Eighty of these a year: the free-running wheels that guide the tracks of a small indoor robot, four to each.

All positions are along the axis from the wheel's middle. Each wheel turns on two 608 ball bearings: 22 outside, 7 wide, inner ring 12.5 across. They run on fixed stubs that come in from both sides and end 1.2 short of the middle. The stubs' shoulders, 11 across, stand at ±7.8 and may touch the inner rings only.

The track has 9.65 pitch and round barrels 6 across, and its pins run 18.64 from the axis. Guide horns on the links stand at ±8.2. In a turn a link can arrive 1.2 off centre and must still find its place.

Speed is about 60 rpm. A jammed track loads the wheel with 48 N, square to its axis. Labs should be able to make a spare themselves; they have desktop 3D printers and hand tools, but no machine shop.

Labs must be able to make spares, so the wheel is filament-printed in PLA. The axis stands upright, which keeps the bearing seats round.

Pitch and pin radius give twelve teeth. The seats have a radius of 3.3 for the 3 mm barrels, and 0.8 mm chamfers on the tips steer an off-centre link into place. The wheel is 15 wide, so it runs between the horns with 0.7 to spare each side.

A bearing sits flush in each face, 0.3 from its shoulder. Between the seats is a ledge 1 mm thick with a 21 mm bore, so it touches the outer rings only.

A plain printed seat would come out too tight or too loose. Six ribs in each seat therefore stand on a 21.92 circle, 0.08 under the bearing, and crush to fit. Between the ribs the seat is relieved to 22.52. At least 4.1 mm of wall remains under the tooth seats to carry the 48 N.

The model, in CadQuery:

```python
"""Blank cog."""

import math
import cadquery as cq

LEAD_IN = 0.4
PITCH = 9.65
KNUCKLE_R = 3
TEETH, COG_W, COG_TIP_R, SEAT_R, SEAT_PLAY = 12, 15, 19, 3.3, 0.15
PITCH_R = PITCH / 2 / math.sin(math.pi / TEETH)
BEARING_OD = 22
BEARING_W = 7
BEARING_PRESS, COG_WEB_BORE, CRUSH_RIBS, CRUSH_R, CRUSH_H = 0.08, 21, 6, 1, 0.3
TOOTH_CHAMFER = 0.8


def toothed_disc():
    """The tips are chamfered on both faces, to slip in between the horns."""
    seats = (
        cq.Workplane("XY")
        .polarArray(PITCH_R - KNUCKLE_R - SEAT_PLAY + SEAT_R, 0, 360, TEETH)
        .circle(SEAT_R)
        .extrude(COG_W / 2, both=True)
    )
    disc = (
        cq.Workplane("XY")
        .circle(COG_TIP_R)
        .extrude(COG_W / 2, both=True)
        .cut(seats)
        .edges("|Z")
        .fillet(0.8)
    )
    chamfer = (
        cq.Workplane("XZ")
        .polyline([
            (COG_TIP_R - TOOTH_CHAMFER, COG_W / 2),
            (COG_TIP_R + TOOTH_CHAMFER, COG_W / 2 - 2 * TOOTH_CHAMFER),
            (COG_TIP_R + TOOTH_CHAMFER, COG_W / 2),
        ])
        .close()
        .revolve(360, (0, 0, 0), (0, 1, 0))
    )
    return disc.cut(chamfer).cut(chamfer.mirror("XY"))


seat, web = (BEARING_OD - BEARING_PRESS) / 2, COG_WEB_BORE / 2
face, floor = COG_W / 2, COG_W / 2 - BEARING_W

# a 608 seat in each face, with a ledge between them
half = [(seat + LEAD_IN, face), (seat, face - LEAD_IN), (seat, floor), (web, floor)]
bore = (
    cq.Workplane("XZ")
    .polyline([(0, face), *half, *[(r, -z) for r, z in reversed(half)], (0, -face)])
    .close()
    .revolve(360, (0, 0, 0), (0, 1, 0))
)

# the seats grip by ribs, which crush by the print's scatter
rib_plane = cq.Workplane("XY", origin=(0, 0, floor + LEAD_IN))
ribs = (
    rib_plane
    .polarArray(seat + CRUSH_R - BEARING_PRESS, 0, 360, CRUSH_RIBS)
    .circle(CRUSH_R)
    .extrude(BEARING_W - LEAD_IN)
)
grip = rib_plane.circle(seat + CRUSH_H).extrude(BEARING_W - LEAD_IN).cut(ribs)

result = toothed_disc().cut(bore).cut(grip).cut(grip.mirror("XY"))
```
